A faucet's spout slides on a round connector, so nothing yet stops it from turning. This part joins the spout's back to the cover plate. Distances run from the spout's back toward the wall.

- Spout: flat back with two tapped M2.5 holes, 12.6 mm either side of the connector's axis.
- Plate: a 32 mm opening down to 5.2 mm, then two horizontal flats 26.3 mm apart down to the tiles at 9.5 mm.
- Turning play at the flats: at most 1.5 degrees.
- Keep splashes out of the opening with a 29 x 1.5 O-ring.
- The 17.44 mm connector passes through, O-ring first, often from a tilted start.
- The connector's thread, 21 mm across, may stand 1.5 mm proud of the tiles and must not be touched.
- Damp, no water pressure. 30,000 a year.

Thickness comes first. The tiles are 9.5 mm behind the spout and the connector's thread may stand 1.5 mm out of them. At 7.5 mm the disc stops 2 mm short of the tiles and clears the thread by 0.5 mm.

It is turned from C360 brass, which cuts freely and stands the damp; then the flats are milled and the holes drilled. The rim is 31.85 mm, with a groove that squeezes the O-ring by 20% in the plate's opening.

The rear 2.6 mm has two flats 26.1 mm across. In the 26.3 mm keyway they allow 0.2 / 9.1, or 1.3 degrees, from stop to stop. Flats 26 mm across would allow 0.3 / 9.2, or 1.9 degrees, 0.4 over the limit.

The bore is 17.8 mm, so the disc does not compete with the spout for the connector. Its mouth opens to 19.1 mm at about 20 degrees, to lead in the O-ring and shank. The two screws are countersunk from behind. The O-ring closes only the rim, so the disc is bedded on the spout in flange sealant, which keeps water from creeping between them to the bore.

CAD program (FreeCAD, mm):

```python
"""Base disc. z = 0 is its back, which faces the wall; z rises toward the spout, whose back is at z = DISC_T."""

import FreeCAD as App
import Part
from FreeCAD import Vector

LEAD_IN = 0.3
DISC_RING = (29, 1.5)
GROOVE_DEPTH, GROOVE_WIDTH = 0.8, 1.4  # times the cord
DISC_HOLE = 32
KEY_AF = 26.1  # 0.2 under the plate's keyway, to limit the spout's turning play
GUIDE_D = 17.5
DISC_D, DISC_BORE = DISC_HOLE - 0.15, GUIDE_D + 0.3
DISC_T, DISC_RING_Z, KEY_H = 7.5, 4.9, 2.6
DISC_MOUTH, DISC_LEAD = 19.1, 1.8  # leads the connector's O-ring and shank in
DISC_SCREW_HEAD = 5.6
DISC_SCREW_X = 12.6
DISC_SCREW_HOLE = 2.7


def groove_d(ring, seat_d):
    """The floor of a shaft's groove, whose O-ring seals in a bore of seat_d."""
    return seat_d - 2 * GROOVE_DEPTH * ring[1]


DISC_SCREWS = [(-DISC_SCREW_X, 0), (DISC_SCREW_X, 0)]


def turned(*points):
    """A solid of revolution about z, from an outline of (diameter, z) points."""
    outline = [Vector(0, d / 2, z) for d, z in points]
    face = Part.Face(Part.makePolygon(outline + outline[:1]))
    return face.revolve(Vector(0, 0, 0), Vector(0, 0, 1), 360)


floor, half = groove_d(DISC_RING, DISC_HOLE), GROOVE_WIDTH * DISC_RING[1] / 2

result = turned(
    (DISC_MOUTH, 0),
    (DISC_D - 2 * LEAD_IN, 0),
    (DISC_D, LEAD_IN),
    (DISC_D, DISC_RING_Z - half),
    (floor, DISC_RING_Z - half),
    (floor, DISC_RING_Z + half),
    (DISC_D, DISC_RING_Z + half),
    (DISC_D, DISC_T - LEAD_IN),
    (DISC_D - 2 * LEAD_IN, DISC_T),
    (DISC_BORE, DISC_T),
    (DISC_BORE, DISC_LEAD),
)

for y in (-KEY_AF / 2 - DISC_D, KEY_AF / 2):
    flat = Part.makeBox(DISC_D, DISC_D, KEY_H, Vector(-DISC_D / 2, y, 0))
    result = result.cut(flat)

for x, y in DISC_SCREWS:
    hole = Part.makeCylinder(DISC_SCREW_HOLE / 2, DISC_T, Vector(x, y, 0))
    head = Part.makeCone(DISC_SCREW_HEAD / 2, 0, DISC_SCREW_HEAD / 2, Vector(x, y, 0))
    result = result.cut(hole).cut(head)

Part.show(result)
```
